- Holds the servo that tilts a thruster duct, under a swinging yoke on an underwater robot.
- Datum: on the bracket's top face, midway between the yoke's two screws; x outboard, z up.
- Above: the yoke's flat web, 20 mm wide in x, with 3.4 mm holes at y = ±12. Screws come from above.
- Servo: case 40 x 20.2 mm, centred on y = 0, z = -14.5, its bottom at x = -8.5. Its ears' inboard faces lie at x = 15.8, with holes at y = ±24.75, z = -14.5 ± 5.
- A separate heel block fills the space behind the case, back to x = -10. Two 4.1 mm pegs on it point inboard at y = ±10, z = -14.5.
- Floor: z = -29.5.
- Worst load: 83 N along z at x = 60, when the swing drive stalls.
- Salt water; 40 a year.

Servo ears, heel and yoke lie on three faces, which one folded sheet can join. I use 2 mm 5052-H32, which bends well and stands sea water, laser cut and folded with a 2 mm inside radius.

The outboard end folds down into two tabs for the ears, with a 40.6 mm gap for the 40 mm case. The tabs are 8.7 mm wide. Alone they would see 83 x 44.2 = 3,670 N mm on 2 x 8.7 x 2² / 6 = 11.6 mm³, or 316 MPa, and would yield at about 190.

So the inboard end folds down too, as a 40 mm wide back plate that holds the heel block's pegs. The heel then takes about 3,670 / 24 = 150 N. The peg holes are 4.5 mm, which leaves 0.4 mm for scatter.

Two 4.2 mm holes in the top take clinch nuts, since no spanner reaches in above the servo. The legs are 24.5 mm high and stay 5 mm off the floor.

CAD program (FreeCAD, mm):

```python
"""Tilt bracket. A back plate and two tabs for the servo's ears; the origin is on the face under the yoke, midway between the two clinch nut holes."""

import math
import FreeCAD as App
import Part
from FreeCAD import Vector

CLEAR_M3 = 3.4
CLEAR_M4 = 4.5
CLINCH_HOLE = 4.2  # for M3 clinch nuts
SPARE_HOLE = 2
LEG_X = 106
SWING_Z = 50.5
SERVO_L = 40
SERVO_SHAFT = 10
HORN_PCD = 14
SHEET_T, BEND_R = 2, 2
YOKE_DROP = 19
YOKE_BOLTS = 24
TILT_Z, TILT_BASE_X = 15, 97.5
TILT_EAR_Z = 24.3
TILT_HOLES = (49.5, 10)
BRACKET_BACK, BRACKET_H, BRACKET_W = -12, 24.5, 58
CORNERS = {"front right": (1, 1), "front left": (-1, 1), "rear left": (-1, -1), "rear right": (1, -1)}


def polar(r, angle):
    return r * math.cos(math.radians(angle)), r * math.sin(math.radians(angle))


def circle_of(r, count, first=0):
    return [polar(r, first + 360 * k / count) for k in range(count)]


def both(points):
    return [(s * x, y) for x, y in points for s in (1, -1)]


def four(points):
    return [(x * a, y * b) for x, y in points for a, b in CORNERS.values()]


def holes(points, d, depth, direction):
    """Cylinders to cut round holes with, from the points inward."""
    return [Part.makeCylinder(d / 2, depth, Vector(*p), direction) for p in points]


BRACKET_TOP = SWING_Z - YOKE_DROP - SHEET_T
BRACKET_FRONT = TILT_BASE_X + TILT_EAR_Z - LEG_X
TILT_EAR_SPOTS = four([(TILT_HOLES[0] / 2, TILT_HOLES[1] / 2)])
BRACKET_SPARES = both([(SERVO_L / 2 - SERVO_SHAFT + y, z) for y, z in circle_of(HORN_PCD / 2, 4, 45)])


def u_section(left, right, web):
    """Sheet bent to a U between two outer faces; its web's outer face lies at web and its long legs point down."""
    blocks = []
    for inset in (0, SHEET_T):
        top = web - inset
        block = Part.makeBox(right - left - 2 * inset, 2 * BRACKET_W, 100, Vector(left + inset, -BRACKET_W, top - 100))
        bends = [e for e in block.Edges if e.BoundBox.YLength > BRACKET_W and abs(e.CenterOfMass.z - top) < 0.01]
        blocks.append(block.makeFillet(BEND_R + SHEET_T - inset, bends))
    return blocks[0].cut(blocks[1])


def bracket_plan(back, front):
    """The tilt bracket from above, between two ends: it widens to two tabs with a gap for the servo."""
    root = BRACKET_FRONT - BEND_R - SHEET_T - 2
    half = [(back, SERVO_L / 2), (-2, SERVO_L / 2), (root - 1, BRACKET_W / 2), (front, BRACKET_W / 2)]
    points = [Vector(x, -y, 0) for x, y in half] + [Vector(x, y, 0) for x, y in reversed(half)]
    plan = Part.Face(Part.makePolygon(points + points[:1])).extrude(Vector(0, 0, -BRACKET_H))
    gap_w = SERVO_L + 0.6
    gap = Part.makeBox(BRACKET_W, gap_w, BRACKET_H + 2, Vector(root, -gap_w / 2, -BRACKET_H - 1))
    corners = [e for e in gap.Edges if e.BoundBox.ZLength > BRACKET_H and abs(e.CenterOfMass.x - root) < 0.01]
    return plan.cut(gap.makeFillet(1.5, corners))


axis = TILT_Z - BRACKET_TOP
down, rearward = Vector(0, 0, -1), Vector(-1, 0, 0)
inside = BRACKET_BACK + SHEET_T

bracket = u_section(BRACKET_BACK, BRACKET_FRONT, 0).common(bracket_plan(BRACKET_BACK, BRACKET_FRONT))
cutters = holes([(0, s * YOKE_BOLTS / 2, 0) for s in (1, -1)], CLINCH_HOLE, SHEET_T, down)
cutters += holes([(BRACKET_FRONT, y, axis + z) for y, z in TILT_EAR_SPOTS], CLEAR_M3, SHEET_T, rearward)
cutters += holes([(inside, y, z) for y, z in both([(SERVO_L / 2 - SERVO_SHAFT, axis)])], CLEAR_M4, SHEET_T, rearward)
cutters += holes([(inside, y, axis + z) for y, z in BRACKET_SPARES], SPARE_HOLE, SHEET_T, rearward)

result = bracket.cut(cutters).removeSplitter()
Part.show(result)
```
